- The handhold by which one person carries a 5.9 kg fire-hose fitting, in a thick glove.
- Datum: the lowest point of this part, on the axis of its fixing, z up, mm.
- Fixing: a vertical M12 stainless stud, knurled at its upper end, reaching 43 up into this part. A lock nut works on the stud just below the datum.
- The handhold must not turn on the stud.
- Room: 75 to each side of the axis and 24 fore and aft, where valve levers turn; 80 high.
- Load: 200 N straight up.
- Rain, salt water, −30 to +50 °C; it should not feel ice-cold to the hand.
- 3,000 a year.

A bar across a central shank lets the hand close with fingers on both sides of the stud. The bar is 93 mm long and 19 mm thick, with its underside at 31 mm; that leaves 37 mm on each side of the 19 mm shank. Its top rises slightly to 46 mm in the middle, and the long edges are rounded by 2 mm for the palm.

I mould it in glass-filled nylon, PA6-GF30, straight over the stud. The plastic flows into the knurl, so the grip can't turn or pull off, and it doesn't chill the hand as metal would.

Solid, the bar would sink and hold voids as it cooled. Four pockets cored from below leave side walls of 2.5 to 3 mm, and the shank stays whole round the stud apart from its flanks.

The pockets' inner ends are sharp. I estimate about 6 MPa there at 200 N, low for this nylon, and accept it.

CAD program (CadQuery, mm):

```python
"""T grip."""

from math import radians, tan
import cadquery as cq

GRIP_L = 93
GRIP_W = 19
GRIP_H = 46
GRIP_END_H = 43
GRIP_UNDER = 31
GRIP_SHANK = 19
GRIP_EDGE = 2
GRIP_WALL, GRIP_POCKET_L, GRIP_POCKETS = 2.8, 16, ((17.4, 21.8), (35.5, 20.3))  # place of each, and its depth from 10 below the bar's underside
STUD_D = 12
STUD_IN = 43


def grip_pockets():
    """Cored from below"""
    outline = cq.Sketch().rect(GRIP_W - 2 * GRIP_WALL, GRIP_POCKET_L).vertices().fillet(1.2)
    pockets = cq.Workplane("XY")
    for y, depth in GRIP_POCKETS:
        for place in (y, -y):
            pocket = (
                cq.Workplane("XY", origin=(0, place, GRIP_UNDER - 10))
                .placeSketch(outline)
                .extrude(depth, taper=0.6)
            )
            pockets = pockets.union(pocket)
    return pockets


half, shank, lean = GRIP_L / 2, GRIP_SHANK / 2, tan(radians(1))

right = [(shank - GRIP_UNDER * lean, 0), (shank, GRIP_UNDER - 1), (half - 0.3, GRIP_UNDER), (half, GRIP_END_H)]
side = (
    cq.Workplane("YZ")
    .polyline([(-y, z) for y, z in right[::-1]] + right)
    .threePointArc((0, GRIP_H), (-half, GRIP_END_H))
    .close()
    .extrude(GRIP_W, both=True)
    .edges("|X")
    .filter(lambda e: abs(e.Center().z - (GRIP_UNDER - 1)) < 0.1)
    .fillet(6)
    .edges("|X")
    .filter(lambda e: abs(e.Center().y) > half - 1 or e.Center().z < 1)
    .fillet(GRIP_EDGE + 1)
)

right = [(GRIP_W / 2 - GRIP_H * lean, -1), (GRIP_W / 2, GRIP_H + 1)]
front = (
    cq.Workplane("XZ")
    .polyline(right + [(-x, z) for x, z in right[::-1]])
    .close()
    .extrude(GRIP_L, both=True)
)

grip = (
    side.intersect(front)
    .faces("<X or >X")
    .edges()
    .fillet(GRIP_EDGE)
    .cut(grip_pockets())
    .cut(cq.Workplane("XY").circle(STUD_D / 2).extrude(STUD_IN))
)

result = grip
```
